A driverless roll carrier needs a wall across each end of its frame, 120 a year, to carry electrics and locate a removable sheet housing in linty air. From the middle of the floor plate's top, (sideways, up) in mm, the 2 mm housing's outside runs through (70, 345), (160, 262), (185, 165), (250, 165) and (302, 67), alike on both sides. Through the wall pass two 8 mm frame plates, centred 180 out and 92 high, and two 42.4 mm pipes at (145, 37). It carries a 0.6 kg motor driver at (0, 285) with M4 fixings 134 x 70 apart, an angle encoder at (0, 172) with a 19.8 mm nose and fixings 44 apart, a junction box at (122, 196) on either side with fixings 70 apart, and two 8 mm housing pegs at (215, 149).

The wall carries about a kilogram of electrics and, on its pegs, some 3 kg of the housing, so 3 mm S235 sheet is enough. One laser-cut flat plate gives the outline and every opening, and needs no bend.

The edge follows the housing 0.8 mm inside its skin, so the housing slides over without scraping, and little lint gets past. A gap of 0.4 mm would be too small, as the housing can shift 0.5 mm on its pegs. The inner corners by (185, 165) are therefore cut sharp: rounded by 3 mm like the others, they would leave only 0.2 mm to a sharp corner of the skin.

The frame plates pass through slots 8.4 mm wide, open at the floor, so the wall drops over them from above. The pipe holes are 42.8 mm. Both leave 0.4 mm for fitting before welding. The slots are 92.5 mm high, so that the wall stands on the floor plate; at 92 mm, like the frame plates, it might rest on these instead.

Fixings are 4 mm holes for studs, so nobody has to hold a nut behind the wall. The junction box has holes on both sides, which lets one plate serve both ends of the vehicle. The encoder's nose sits in a 20 mm hole, and the pegs are welded into 8 mm holes.

CAD program (CadQuery, mm):

```python
"""End wall, lying on its inner face. x runs sideways from the middle, y up from the ground; the floor plate's top is at y = 68."""

import cadquery as cq

HALF_WIDTH = 302
SKIN_T = 2
DECK_Z = 233
FOOT_Y, KNEE_Y, KNEE_Z = 185, 160, 330
TOP_Y = 70
TOP_Z = 413
NOTCH_Y = 250
NOTCH_Z = 135
LUG_W = 28
PEG_D = 8
PEGS = [(side * 215, DECK_Z - SKIN_T - LUG_W / 2) for side in (-1, 1)]
COVER_GAP = 0.8
BASE_Z, BASE_T = 62, 6
FLOOR_Z = BASE_Z + BASE_T
FILLER_TOP = 160
END_WALL_T = 3
HORN_Y = 176
HORN_T = 8
CONDUIT_Y = 145
CONDUIT_Z = 105
CONDUIT_D = 42.4
PIVOT_Z = 240
UNITS = {
    "Servo driver": [(a * 35, b * 67) for a in (-1, 1) for b in (-1, 1)],
    "Junction box": [(-35, 0), (35, 0)],
}
WHEEL_DRIVER_Z = 353
JUNCTION_Y = 122
JUNCTION_Z = 264
ENCODER_PITCH = 44


def beside(line, distance):
    """The corners of a line that runs at that distance to the right of this one."""
    points = [cq.Vector(*corner) for corner in line]
    rights = [(b - a).normalized().cross(cq.Vector(0, 0, 1)) for a, b in zip(points, points[1:])]
    moved = [p + (a + b) * (distance / (1 + a.dot(b))) for p, a, b in zip(points, rights[:1] + rights, rights + rights[-1:])]
    return [(p.x, p.y) for p in moved]


def pair(at, pitch):
    return [(at[0] + side * pitch / 2, at[1]) for side in (-1, 1)]


def wall_corners(line, thickness):
    """The corners of a wall that stands on the base plate inside a cover."""
    return beside([(0, line[0][1]), *line, (HALF_WIDTH, FLOOR_Z)], thickness + COVER_GAP)[1:]


CONDUITS = [(side * CONDUIT_Y, CONDUIT_Z) for side in (-1, 1)]
ENCODER_SCREWS = pair((0, PIVOT_Z), ENCODER_PITCH)
JUNCTION_STUDS = [(side * JUNCTION_Y + x, JUNCTION_Z + y) for side in (1, -1) for x, y in UNITS["Junction box"]]  # the walls are alike, and each box sits on the near side
WALL_STUDS = [(-y, WHEEL_DRIVER_Z + x) for x, y in UNITS["Servo driver"]] + ENCODER_SCREWS  # the wheel driver lies on its side

line = [(TOP_Y, TOP_Z), (KNEE_Y, KNEE_Z), (FOOT_Y, DECK_Z), (NOTCH_Y, DECK_Z), (HALF_WIDTH, NOTCH_Z)]
corners = wall_corners(line, SKIN_T)
foot = corners[2]

wall = (
    cq.Workplane("XY")
    .polyline(corners + [(-x, y) for x, y in reversed(corners)])
    .close()
    .extrude(END_WALL_T)
    .edges("|Z and (not <Y)")
    .filter(lambda e: abs(abs(e.Center().x) - foot[0]) > 0.1)  # the foot stays sharp, to keep clear of the skin's corner
    .fillet(3)
)
wall = (
    wall.pushPoints([(side * (HORN_Y + HORN_T / 2), FLOOR_Z) for side in (-1, 1)])  # the horns pass here
    .rect(HORN_T + 0.4, 2 * (FILLER_TOP - FLOOR_Z + 0.5))  # clear above them too
    .cutBlind(END_WALL_T)
)
for points, diameter in (
    (CONDUITS, CONDUIT_D + 0.4),
    (WALL_STUDS + JUNCTION_STUDS, 4),
    (PEGS, PEG_D),
    ([(0, PIVOT_Z)], 20),
):
    wall = wall.pushPoints(points).circle(diameter / 2).cutBlind(END_WALL_T)

result = wall
```
